Behind one flank of a battery vehicle sits the main isolator, and its knob must stay in reach with the bay closed. Lengths run along the flank from the vehicle's middle, heights from the floor.
- The opening in the 5 mm side plate runs from 70 to 330 along and 62 to 228 high, less its lower corner from 70 to 105 along and up to 135 high.
- The cover rests against frame members in the plane of the plate's inner face, and must not stand out beyond the plate.
- M5 threads in the frame at 305 along, 98 and 118 high.
- The knob is 44 mm across, centred at 153 along and 100 high, and sticks out past the flank. It stays on when the cover comes off.
- Indoor use, scuffs; 120 a year.

A flat plate that drops into the opening is enough, since frame members already back it. I use 3 mm S235, laser cut, countersunk and powder coated. In the 5 mm side plate its face then lies 2 mm below the flank, where passing carts don't catch it.

The outline follows the opening with a 2 mm gap all round. That leaves room for the coating and for the tolerance of a welded frame. The corners are rounded by 2 mm.

For the knob there is a plain round hole of 46 mm, 1 mm clear all round. The cover pulls straight off over the knob, and nothing electrical has to be undone.

Two 5.5 mm holes take the M5 screws. Both are near one end, where the frame has its threads, so two screws open the bay. In plain holes even an M5 button head, 2.75 mm high, would stand 0.75 mm out past the flank. So both holes are countersunk from outside, at 90 degrees to 10.5 mm across, for M5 countersunk screws; their heads stay about 1.6 mm below the flank.

CAD program (CadQuery, mm):

```python
"""Isolator door."""

import cadquery as cq

SHEET = 3
DOOR_FROM, DOOR_TO, DOOR_LOW, DOOR_TOP, DOOR_STEP, DOOR_GAP = 70, 330, 62, 228, (105, 135), 2
DOOR_SCREW_Y = 305
DOOR_SCREW_ZS = (98, 118)
DOOR_SINK = 10.5  # across the countersinks, which keep the M5 heads below the flank
STATION_YS = (153, 282)
KNOB_D = 44
KNOB_Z = 100
CLEAR = {3: 3.4, 4: 4.5, 5: 5.5, 6: 6.6, 8: 9, 10: 11, 12: 13}


def door_outline(gap):
    """The door's outline with each side moved in by the gap."""
    step_y, step_z = DOOR_STEP
    left, right = DOOR_FROM + gap, DOOR_TO - gap
    low, top = DOOR_LOW + gap, DOOR_TOP - gap
    step_y, step_z = step_y + gap, step_z + gap
    return [(step_y, low), (right, low), (right, top), (left, top), (left, step_z), (step_y, step_z)]


knob = True

door = (
    cq.Workplane("XY")
    .polyline(door_outline(DOOR_GAP))
    .close()
    .extrude(SHEET)
    .edges("|Z")
    .fillet(2)
    .faces(">Z")
    .workplane(origin=(0, 0, SHEET))
    .pushPoints([(DOOR_SCREW_Y, z) for z in DOOR_SCREW_ZS])  # from outside
    .cskHole(CLEAR[5], DOOR_SINK, 90)
)
if knob:
    door = door.moveTo(STATION_YS[0], KNOB_Z).hole(KNOB_D + 2)

result = door
```
